At each end of a sand-filled 30 A fuse link, this part takes the current from two silver strips and passes it to a closed copper ferrule pressed over it. It grips a ceramic tube 12.70 mm outside and 8 mm in the bore, with 0.6 mm end chamfers; from the tube's end face as datum, the ferrule's flat inside must stop 0.8 mm further out, and its 13.42 mm bore, with a 1.2 mm inside corner, is straight for 6.8 mm from there. The strips, 2.8 x 0.05 mm, leave the tube with their outer faces 2.0 mm either side of the axis and fold outward at a 0.1 mm inside radius into tabs for welding, whose corners reach 4.6 mm from the axis; a loose 9 x 0.3 mm disc lies over them and must carry no press force. Sand grains up to 0.4 mm are poured in past the strips, the ends must stand a 250 N pull, and 400,000 are needed a year.

Two press fits, two welds and a filling hole meet in this part, so I make it a drawn copper cup with a 0.4 mm wall, silver plated for the contact with the ferrule.

- **Skirt:** the bore is 12.66 mm, 0.04 under the tube. The outside is 13.46 mm and grows to 13.50 on the tube, which leaves 0.08 mm of interference for the ferrule. At 6.5 mm deep it ends within the ferrule's straight bore.
- **Recess, 0.4 mm deep:** tab and disc take 0.35 mm. The ferrule stops on the ring round the recess, and the disc stays loose.
- **Window:** two straight edges, 4 mm apart and 3.2 mm wide, locate the strips. A crossing slot of 6 x 2.5 mm lets in the sand.
- **Edge:** the window is pierced after drawing, from outside, and its outer edge has a 0.1 mm radius to match the folds.

The outside corner of 1.2 mm leaves 0.8 mm inside, two thicknesses, which draws well and clears the tube's chamfer.

CAD program (CadQuery, mm):

```python
"""Inner cap. Pierced cup that carries the elements' welds; the ring round its recess is on z = 0."""

from math import radians, tan
import cadquery as cq

CAP_D = 14.3  # the ferrule's outside, once it is pressed on
CAP_T = 0.4  # the ferrule's wall
TUBE_GRIP = 0.04  # inner cap on the ground tube
INNER_L = 6.5
INNER_T = 0.4
INNER_R = 1.2
RECESS_D = 9.5  # centres the disc; the outer cap bottoms on the ring round it
RECESS_H = 0.4  # deeper than tab and disc together
RECESS_SLOPE = 45
RECESS_R = 0.4
SEAT_W = 3.2  # two straight seats locate the strips, and the tabs are folded over them
SEATS_APART = 4
SEAT_R = 0.2
FILL_SLOT_L = 6  # between the seats, admits the sand
FILL_SLOT_W = 2.5
FOLD_R = 0.1
TUBE_D = CAP_D - 2 * (CAP_T + INNER_T)
INNER_D = TUBE_D - TUBE_GRIP + 2 * INNER_T


def inner_form(length, inset=0):
    """The inner cap's outside as a solid or, inset by one wall, its inside."""
    radius = INNER_D / 2 - inset
    foot = RECESS_D / 2 + inset * tan(radians(RECESS_SLOPE / 2))
    crest = foot + RECESS_H / tan(radians(RECESS_SLOPE))
    corners = [(foot, RECESS_H + inset), (crest, inset), (radius, inset)]
    bends = [RECESS_R + inset, RECESS_R + INNER_T - inset, INNER_R - inset]
    start = (0, RECESS_H + inset)
    half = cq.Sketch().polygon([start, *corners, (radius, length), (0, length), start])
    for (x, y), bend in zip(corners, bends):
        half.reset().vertices(cq.selectors.NearestToPointSelector((x, y, 0))).fillet(bend)
    half.reset()
    return cq.Workplane("XZ").placeSketch(half).revolve(360, (0, 0, 0), (0, 1, 0))


def window(height):
    """The opening in the inner cap's floor, with its seats toward +x and -x."""
    seats = (
        cq.Workplane("XY")
        .rect(SEATS_APART, SEAT_W)
        .extrude(height)
        .edges("|Z")
        .fillet(SEAT_R)
    )
    fill_slot = cq.Workplane("XY").slot2D(FILL_SLOT_L, FILL_SLOT_W, 90).extrude(height)
    return seats.union(fill_slot)


cap = inner_form(INNER_L).cut(inner_form(INNER_L, INNER_T)).cut(window(INNER_L))

# the punch enters from outside, and its roll-over lies in the folds
floor = cap.faces("|Z").faces(cq.selectors.NearestToPointSelector((0, 0, RECESS_H))).val()
cap = cap.newObject(floor.innerWires()[0].Edges()).fillet(FOLD_R)

result = cap
```
